Twelve a year: the hinge axle for hips and knees of a wearable lifting suit, which must also drive an angle sensor.

Start from the outer face of the inner cheek and measure along the axle, in mm.
- 0 to 8: ball bearing, 10 bore, inner ring 15.1 over its shoulder
- 10.5 to 16.5: the leg link, bored 9.97, which must turn with the axle
- 16.5 to 21.5: a gear sector, 10.02 bore, fixed to that link; loose spacers fill the gaps to the bearings
- 24 to 32: a second bearing of the same size, flush with the outer cheek's face at 32
- 37.2 to 43: the sensor's rotor, with a 6 mm D-shaped bore whose flat lies 2.4 from the centre

Up to 38.3 the sensor's case leaves a 22 mm bore free round the axle. The axle must not creep endways. The link loads it with up to 2 kN across.

One turned pin can carry the joint and turn the sensor, so the angle is read without a coupling. I make it from 303 stainless, which turns cleanly and needs no coating on its ground seat.

The journal is ground to 10.008 mm: light in the bearings, and a press fit in the 9.97 mm link bore, so link and axle turn as one. The 2 kN acts 9.5 mm from one bearing's middle and 14.5 mm from the other's. That bends the pin with 11.5 N m, or 117 MPa, about half of what 303 stands.

A 14 mm head, 2 mm thick, stops one end; it is smaller than the bearing's inner ring, so it rubs nothing else. At the other end a groove at 32 mm takes an E clip, inside the sensor's free bore. Beyond it a 6 mm stub runs to 43 mm, with its flat starting at 37 mm to engage the rotor's full depth.

The part in CadQuery (millimetres):

```python
"""Leg sensing axle."""

import math
import cadquery as cq

PLAY = 0.5
SHAFT = 0.008
LINK_T = 6
SECTOR_T = 5
CHEEK_T = 10
CHEEK_IN, CHEEK_OUT = -PLAY, LINK_T + SECTOR_T + PLAY
CHEEK_GAP = CHEEK_OUT - CHEEK_IN
STACK = CHEEK_GAP + 2 * CHEEK_T
CLIPS = {8: (6, 12, 0.7), 10: (8, 16, 1), 12: (10, 20, 1.2)}  # DIN 6799 by shaft: groove, outside, thickness
POT_SHAFT = 6
POT_FLAT = 2.4
POT_H = 11


def polar(r, angle, centre=(0, 0)):
    return (centre[0] + r * math.cos(math.radians(angle)), centre[1] + r * math.sin(math.radians(angle)))


def heading(a, b):
    return math.degrees(math.atan2(b[1] - a[1], b[0] - a[0]))


def block(x0, y0, z0, x1, y1, z1):
    return cq.Workplane("XY", origin=(x0, y0, z0)).box(x1 - x0, y1 - y0, z1 - z0, centered=False)


def chamfered(profile):
    """The corners (r, z) of a turned profile; (r, z, c) is a corner with a chamfer."""
    points = []
    for k, p in enumerate(profile):
        neighbours = (profile[k - 1], profile[(k + 1) % len(profile)])
        points += [polar(p[2], heading(p, q), p) for q in neighbours] if len(p) > 2 else [p]
    return points


def turned(profile):
    return cq.Workplane("XZ").polyline(chamfered(profile)).close().revolve(360, (0, 0), (0, 1))


def pin_profile(size, d, grip, stub=0):
    """A headed pin with a DIN 6799 groove behind its grip; the stub turns a potentiometer."""
    groove, _, clip = CLIPS[size]
    head, far, end = size / 2 + 2, grip + clip + 0.1, grip + 4
    tip = [(POT_SHAFT / 2, end), (POT_SHAFT / 2, grip + stub, 0.4), (0, grip + stub)] if stub else [(0, end)]
    return [(0, -2), (head, -2), (head, 0), (d / 2, 0), (d / 2, grip), (groove / 2, grip), (groove / 2, far), (d / 2, far), (d / 2, end, 0.5), *tip]


SENSING_AXLE = {size: pin_profile(size, size + SHAFT, STACK, POT_H) for size in (8, 10)}
FLAT_FROM = STACK + 5
size = 10

result = turned(SENSING_AXLE[size]).cut(block(POT_FLAT, -size, FLAT_FROM, size, size, STACK + POT_H))
```
